Users of the desk converter will stand a tablet in a slot in the top board. We need a liner for that slot, 20,000 a year, that hides the raw cut edge and keeps the tablet from falling through.

The board is 12 mm thick. Its cut-out is 249 mm long and 20 mm wide with round ends. At the middle of the front side it has a half-round bay, 37 mm across, centred 9 mm in front of the slot's centre line. The board's corners between slot and bay are rounded to a radius of 4 mm. A keyboard lies on a surface 86 mm below the board.

Tablets are up to 10 mm thick, most of them about 7 mm, and should lean back enough to read. A charging lead must be able to come up from below. The liner gets wiped with the board and should match the unit's white frame.

The liner is a trough hanging from a flat lip. The lip is 1.5 mm thick and overlaps the cut-out by 3 mm all round, so it covers the raw edge; its rim is rounded for wiping.

The trough has 0.2 mm of play in the board and walls of 1.5 mm at the top, which leaves 16.6 mm inside. Depth sets the lean. At 24 mm, a 7 mm tablet leans back 22 degrees and a 10 mm one about 15. The trough reaches 12 mm below the board, far above the keyboard.

Three openings in the floor, 26 mm long and 90 mm apart, let charging leads through at the middle and towards both ends. The outer two are 9 mm wide and lie on the centre line. The middle one is 11 mm wide and lies 5 mm further forward, in the bay, for a lead plugged into the tablet's lower edge: with a 7 mm tablet at its full lean, a plug 6.5 mm thick passes the floor up to 9.3 mm in front of the centre line, and the opening ends at 10.5 mm. Its back edge, 0.5 mm behind the centre line, clears the plug of a 10 mm tablet. A 9 mm opening on the centre line would end at 4.5 mm in front. The plug would then hold the tablet's foot back and bear its thrust, and a 7 mm tablet would lean only about 13 degrees.

It is moulded in white ABS, parted under the lip. The outside has 0.5 degrees of draft and the inside 1 degree, and there are no undercuts. It is glued in.

The part in FreeCAD (millimetres):

```python
"""Liner. Its lip lies on z = 0."""

import math

import FreeCAD as App
import Part
from FreeCAD import Vector

SLOT_L = 249
SLOT_W = 20
BAY_D = 37
BAY_Y = -9
LINER_LIP, LINER_T, LINER_PLAY = 3, 1.5, 0.2
LINER_DEEP = 24  # a tablet 7 thick leans 22 degrees in it
DRAIN_L, DRAIN_W, DRAIN_PITCH = 26, 9, 90  # openings in the liner's floor
MIDDLE_W, MIDDLE_Y = 11, -5  # the middle one, forward in the bay for a leaning tablet's plug


def slot_outline(grow=0, z=0):
    """The tablet slot, with a half-round bay in front."""
    end_x = (SLOT_L - SLOT_W) / 2
    end_r = SLOT_W / 2 + grow
    bay_r = BAY_D / 2 + grow
    corner_r = 4 - grow
    # centre of the rounded corner between slot and bay
    reach = bay_r + corner_r
    corner_y = -end_r - corner_r
    corner_x = math.sqrt(reach**2 - (corner_y - BAY_Y) ** 2)
    # where that corner runs into the bay
    bay_x = corner_x * bay_r / reach
    bay_y = BAY_Y + (corner_y - BAY_Y) * bay_r / reach
    # halfway round that corner
    mid_angle = (math.pi / 2 + math.atan2(BAY_Y - corner_y, -corner_x)) / 2
    mid_x = corner_x + corner_r * math.cos(mid_angle)
    mid_y = corner_y + corner_r * math.sin(mid_angle)

    def line(a, b):
        return Part.LineSegment(Vector(*a, z), Vector(*b, z)).toShape()

    def arc(a, b, c):
        return Part.Arc(Vector(*a, z), Vector(*b, z), Vector(*c, z)).toShape()

    return Part.Wire([
        line((-end_x, end_r), (end_x, end_r)),
        arc((end_x, end_r), (end_x + end_r, 0), (end_x, -end_r)),
        line((end_x, -end_r), (corner_x, -end_r)),
        arc((corner_x, -end_r), (mid_x, mid_y), (bay_x, bay_y)),
        arc((bay_x, bay_y), (0, BAY_Y - bay_r), (-bay_x, bay_y)),
        arc((-bay_x, bay_y), (-mid_x, mid_y), (-corner_x, -end_r)),
        line((-corner_x, -end_r), (-end_x, -end_r)),
        arc((-end_x, -end_r), (-end_x - end_r, 0), (-end_x, end_r)),
    ])


def tapered_slot(grow, top, taper):
    """The slot outline, LINER_DEEP down from top and narrowing by taper degrees."""
    shrink = LINER_DEEP * math.tan(math.radians(taper))
    upper = slot_outline(grow, top)
    lower = slot_outline(grow - shrink, top - LINER_DEEP)
    return Part.makeLoft([upper, lower], True, True)


def drain(x, y, width):
    """A round-ended opening centred on x, y, from z = 0 down to the liner's underside."""
    r = width / 2
    end = DRAIN_L / 2 - r
    outline = Part.Wire([
        Part.LineSegment(Vector(x - end, y - r, 0), Vector(x + end, y - r, 0)).toShape(),
        Part.Arc(
            Vector(x + end, y - r, 0), Vector(x + end + r, y, 0), Vector(x + end, y + r, 0)
        ).toShape(),
        Part.LineSegment(Vector(x + end, y + r, 0), Vector(x - end, y + r, 0)).toShape(),
        Part.Arc(
            Vector(x - end, y + r, 0), Vector(x - end - r, y, 0), Vector(x - end, y - r, 0)
        ).toShape(),
    ])
    return Part.Face(outline).extrude(Vector(0, 0, -LINER_DEEP))


liner = Part.Face(slot_outline(LINER_LIP)).extrude(Vector(0, 0, LINER_T))
top = max(liner.Faces, key=lambda f: f.CenterOfMass.z)
liner = liner.makeFillet(0.8, top.Edges)
liner = liner.fuse(tapered_slot(-LINER_PLAY, 0, 0.5))
underside = min(liner.Faces, key=lambda f: f.CenterOfMass.z)
liner = liner.makeFillet(2, underside.Edges)
liner = liner.cut(tapered_slot(-LINER_T - LINER_PLAY, LINER_T, 1))
floor = min(liner.Faces, key=lambda f: abs(f.CenterOfMass.z - (LINER_T - LINER_DEEP)))
liner = liner.makeFillet(0.8, floor.Edges)

# for charging leads
for x in (-DRAIN_PITCH, DRAIN_PITCH):
    liner = liner.cut(drain(x, 0, DRAIN_W))
liner = liner.cut(drain(0, MIDDLE_Y, MIDDLE_W))

result = liner
Part.show(result)
```
